In a floodlight's lamp, up to 12 W of heat arrives through a soft pad within a circle 16.4 mm across, and has to reach a casting that touches this part mainly on a ledge, from 22.4 mm radius out to a pocket wall at 25.4. Two M3 screws, 20 mm to either side of the lamp's axis, clamp the stack, and two mains leads 1.8 mm thick and 7 apart pass through it, centred 17.5 mm from the axis, square to the line of the screws. The yearly need is 200,000.

The heat has to travel sideways, so conductivity and thickness decide. In nearly pure aluminium, 1050-H14, a 2 mm disc drops 12 × ln(22.4/8.2) / (2π × 230 × 0.002) = 4 K between the LEDs and the ledge. Steel of the same thickness, at about 50 W/mK, would drop 19 K.

The disc is 50 mm across, which leaves 0.4 mm all round in the pocket and covers 2.6 mm of the ledge. Its screw holes are 3.2 mm.

The leads get one slot, 15 by 8 mm, which keeps the metal 3.1 mm clear of their insulation. It lies outside the LED circle, so heat can still spread in every direction before it meets the slot.

A compound die stamps the outline, holes and slot in one stroke. The holes are wider than the sheet is thick, and at least 3.1 mm of metal is left to the rim. Tumbling takes off the burr, which would pierce the pad.

The model, in CadQuery:

```python
"""Heat plate."""

import cadquery as cq

BOARD_R = 25
PLATE_T = 2
BOARD_SCREWS = [(-20, 0), (20, 0)]
BOARD_HOLE_D = 3.2
LEAD_PITCH = 7
LEAD_Y = -17.5
PLATE_WINDOW = 8
thickness = PLATE_T
window = PLATE_WINDOW

disc = (
    cq.Workplane("XY")
    .circle(BOARD_R)
    .pushPoints(BOARD_SCREWS)
    .circle(BOARD_HOLE_D / 2)
    .pushPoints([(0, LEAD_Y)])
    .slot2D(LEAD_PITCH + window, window)
    .extrude(thickness)
)

result = disc
```
